This plate is the frame of a small micromanipulator that rests on four bench posts. Datum: the plate's centre, on its underside.

- Posts: 12.7 mm in diameter, M6, at ±25, ±25 mm.
- Four slides, 15 mm wide, hang below it along +X, −X, +Y and −Y, square to each other. Their M2.5 threads, 4.3 mm deep, lie on the centrelines at 13.7 and 22.7 mm (X) and 15.2 and 24.2 mm (Y). The screws are 8 mm long.
- Two 3 mm stop pins for each slide, 9.5 mm to the clockwise side of its centreline seen from above, at 10.45 and 17.95 mm (X) and 11.95 and 19.45 mm (Y). They must not loosen.
- A circuit board above, on four M2.5 studs 4 mm long, at ±15.5, ±25.5 mm.
- Leads and a camera's view pass through the middle, out to 9 mm radius.
- It carries about 95 g, indoors. Its own mass is at most 60 g.
- At most 80 × 80 mm. Five a year.

Squareness of the slides matters most, so the plate locates them itself. Two seats, 15.05 mm wide and 0.5 mm deep, cross on the underside and are milled in one clamping. The slides take their direction from the seats' flanks, not from the screws.

The material is 6061 aluminium, 64 × 64 × 5 mm and about 45 g. Steel would weigh about 130 g. With 4.5 mm left over the seats, an 8 mm screw reaches 3.5 mm into the slide's 4.3 mm thread. The M6 clearance holes keep 3.7 mm to the edge.

The stop pins go into 2.98 mm holes, a press fit over 4.7 mm. The board's studs screw into M2.5 threads. The central opening is 20 mm across and chamfered on both sides, so it does not cut the leads. Milling takes two set-ups, one for each face.

CAD program (build123d, mm):

```python
"""Base plate. Underside on z = 0. Two crossing seats hold the four stages square to each other."""

import math
from build123d import *

PAD_L = 2.8
X_PITCH, Y_PITCH = 3.1, 1.6  # between the two links of a leg
X_SPAN, Y_SPAN = 3.2, 6.2  # across the platform, joint centre to joint centre
LINK = 4.9  # joint centre to joint centre
HOME_DROP = 2.35  # of the platform below the pads, all drives at mid-stroke
NECK_L = 0.4
EXTENSION_T = 4
OVERHANG = 2.3  # outward past its pad
LEAD_IN = 0.3
DOWEL_TIGHT = 0.02
STAGE_W = 15
SETTING = 0.25  # each way, between two stop pins: with any stroke the links then slope 44 degrees at most, and the necks stretch under 10%
STOP_D = 3
STOP_OUT = 9.5
LOCK_D = 4
LOCK_AT = 5
STAGE_SCREW_AT = (4.5, 13.5)
BASE_W, BASE_T, BASE_R = 64, 5, 6
SEAT_DEPTH, SEAT_PLAY = 0.5, 0.05
BENCH_PITCH, BENCH_HOLE_D = 50, 6.6  # M6 on the 25 mm grid of optical benches
CABLE_WAY_D = 20  # through plate and board; the leads rise 1 inside its chamfered rim and leave 11.6 clear for a camera above
BOARD_PITCH_X = 31
BOARD_PITCH_Y = 51
M2_5 = (2.5, 0.45, 4.5, 2)
M2_5_CLEAR = 2.9
JOINT_IN = NECK_L / 2 + PAD_L + OVERHANG - EXTENSION_T / 2  # a pad's joint centres, from the pivot
HOME_RUN = math.sqrt(LINK**2 - HOME_DROP**2)
LEGS = [("right", 0, X_SPAN, X_PITCH), ("rear", 90, Y_SPAN, Y_PITCH), ("left", 180, X_SPAN, X_PITCH), ("front", 270, Y_SPAN, Y_PITCH)]
BENDER_RADII = [span / 2 + HOME_RUN + JOINT_IN for _, _, span, _ in LEGS]
UP = (Align.CENTER, Align.CENTER, Align.MIN)


def row(count, pitch):
    return [(k - (count - 1) / 2) * pitch for k in range(count)]


STAGE_HOLES = [Vector(r + x, 0).rotate(Axis.Z, leg[1]) for leg, r in zip(LEGS, BENDER_RADII) for x in STAGE_SCREW_AT]
STOP_HOLES = [Vector(r + LOCK_AT + x, -STOP_OUT).rotate(Axis.Z, leg[1]) for leg, r in zip(LEGS, BENDER_RADII) for x in row(2, LOCK_D + 2 * SETTING + STOP_D)]
BOARD_HOLES = [(x, y) for x in row(2, BOARD_PITCH_X) for y in row(2, BOARD_PITCH_Y)]
BENCH_HOLES = [(x, y) for x in row(2, BENCH_PITCH) for y in row(2, BENCH_PITCH)]

with BuildPart() as plate:
    with BuildSketch():
        RectangleRounded(BASE_W, BASE_W, BASE_R)
    extrude(amount=BASE_T)
    chamfer(plate.faces().sort_by(Axis.Z)[-1].edges(), LEAD_IN)
    with BuildSketch():
        Rectangle(BASE_W, STAGE_W + SEAT_PLAY)
        Rectangle(STAGE_W + SEAT_PLAY, BASE_W)
    extrude(amount=SEAT_DEPTH, mode=Mode.SUBTRACT)
    for d, places in ((BENCH_HOLE_D, BENCH_HOLES), (M2_5_CLEAR, STAGE_HOLES), (STOP_D - DOWEL_TIGHT, STOP_HOLES), (M2_5[0], BOARD_HOLES)):
        with Locations((0, 0, BASE_T)), Locations(*places):
            CounterSinkHole(d / 2, d / 2 + LEAD_IN, counter_sink_angle=90)
    with Locations((0, 0, BASE_T)):
        CounterSinkHole(CABLE_WAY_D / 2, CABLE_WAY_D / 2 + LEAD_IN, counter_sink_angle=90)
    with Locations((0, 0, SEAT_DEPTH)):
        Cone(CABLE_WAY_D / 2 + LEAD_IN, CABLE_WAY_D / 2, LEAD_IN, align=UP, mode=Mode.SUBTRACT)

result = plate.part
```
